Cover for a vehicle's nose, 300 a year, carrying under 2 kg of fittings. Top face at deck level; x from the centre plane, y rearward from the bumper's face.

The body is 350 wide. The cover starts at the bumper's back, y 64; the panel frame begins at 243. Flanges under the cover, set to suit its thickness, have M4 nuts at (±98, 117), (±137, 117), (±149, 161) and (±149, 215). The front flanges cover y 99 to 130 from x ±85 outward, the side ones y 135 to 232 from x ±135 outward.

On top:
- a scanner, M3 threads at ±16 in x and y about (0, 107)
- its stand, 4.5 holes at (±18, 156)
- a lamp bracket, 4.5 holes at (−72, 148) and (−72, 176)
- a tag, hole at (72, 121)
- a transceiver bracket with M4 nuts at (−55, 204) and (−31, 204)

Cables pass near (6, 212). Bumper switches must be visible at (±53, 82). Sites add fittings of their own. Hands touch the edges.

A flat sheet meets every flange and fitting, so this is one laser-cut blank of S235, 350 x 178, without a bend.

The thickness follows from the screws. An M4 countersink of 9 mm over a 4.5 hole is 2.25 deep; it would break through 2 mm sheet, and in 3 mm the eight heads lie flush.

The stand, lamp bracket and tag are screwed down from above, and 3 mm is thin for a thread, so five 5.4 mm holes take pressed-in M4 nuts. The scanner and the transceiver bracket have their own threads and need only clearance holes.

A 20 mm hole takes a cable grommet, and two 18 mm holes show the switches. Seven spare 4.5 mm holes serve later fittings. The outer two lie at (±122, 140), because further forward, at y 110, the front flanges would block their screws. Here their centres are 10 mm behind those flanges and 13 mm inboard of the side ones, and an M4 nut, which reaches 4 mm from its centre, fits below. The edges are broken for hands, and the deck is painted.

CAD program (CadQuery, mm):

```python
"""Nose deck."""

import cadquery as cq

SIDES = (-1, 1)  # left, right
CLEAR = {3: 3.4, 4: 4.5, 5: 5.5, 6: 6.6}
SINK = {4: 9, 5: 11.2, 6: 13.5}  # countersinks for ISO 10642
CLINCH = {4: (5.4, 7.9, 2), 5: (6.4, 8.7, 2), 6: (8.7, 11, 4)}  # self-clinching nuts: hole, body, height
HALF = 175
WALL = 3
SMALL_GROMMET = 20
NOSE_DECK_END = 242
NOSE_SCREWS = [(s * x, y) for s in SIDES for x, y in ((98, 117), (137, 117), (149, 161), (149, 215))]
SPARE_HOLES = [(-122, 140), (-74, 110), (-68, 130), (-56, 103), (78, 229), (87, 215), (122, 140)]  # for other nose fittings, clear of the flanges
SIGHT_X, SIGHT_Y, SIGHT_D = 53, 82, 18  # holes over the bumper switches
NOSE_GROMMET = (6, 212)
TAG_SCREW = (72, 121)
SCANNER_Y = 107
SCANNER_SCREWS = [(x, y) for x in (-16, 16) for y in (-16, 16)]
STAND_SCREWS = [(-18, 156), (18, 156)]
TOWER_Y = 162
TOWER_SCREWS = [(-72, TOWER_Y - 14), (-72, TOWER_Y + 14)]
LINK_SCREWS = [(-55, 204), (-31, 204)]
BUMPER_D = 64

deck = (
    cq.Workplane("XY")
    .moveTo(0, (BUMPER_D + NOSE_DECK_END) / 2)
    .rect(2 * HALF, NOSE_DECK_END - BUMPER_D)
    .extrude(-WALL)
    .edges("|Z")
    .fillet(2)
    .pushPoints(NOSE_SCREWS)
    .cskHole(CLEAR[4], SINK[4], 90)
    .pushPoints([(s * SIGHT_X, SIGHT_Y) for s in SIDES])
    .hole(SIGHT_D)
    .pushPoints([NOSE_GROMMET])
    .hole(SMALL_GROMMET)
    .pushPoints([(x, y + SCANNER_Y) for x, y in SCANNER_SCREWS])
    .hole(CLEAR[3])
    .pushPoints(STAND_SCREWS + TOWER_SCREWS + [TAG_SCREW])
    .hole(CLINCH[4][0])
    .pushPoints(LINK_SCREWS + SPARE_HOLES)
    .hole(CLEAR[4])
)

result = deck
```
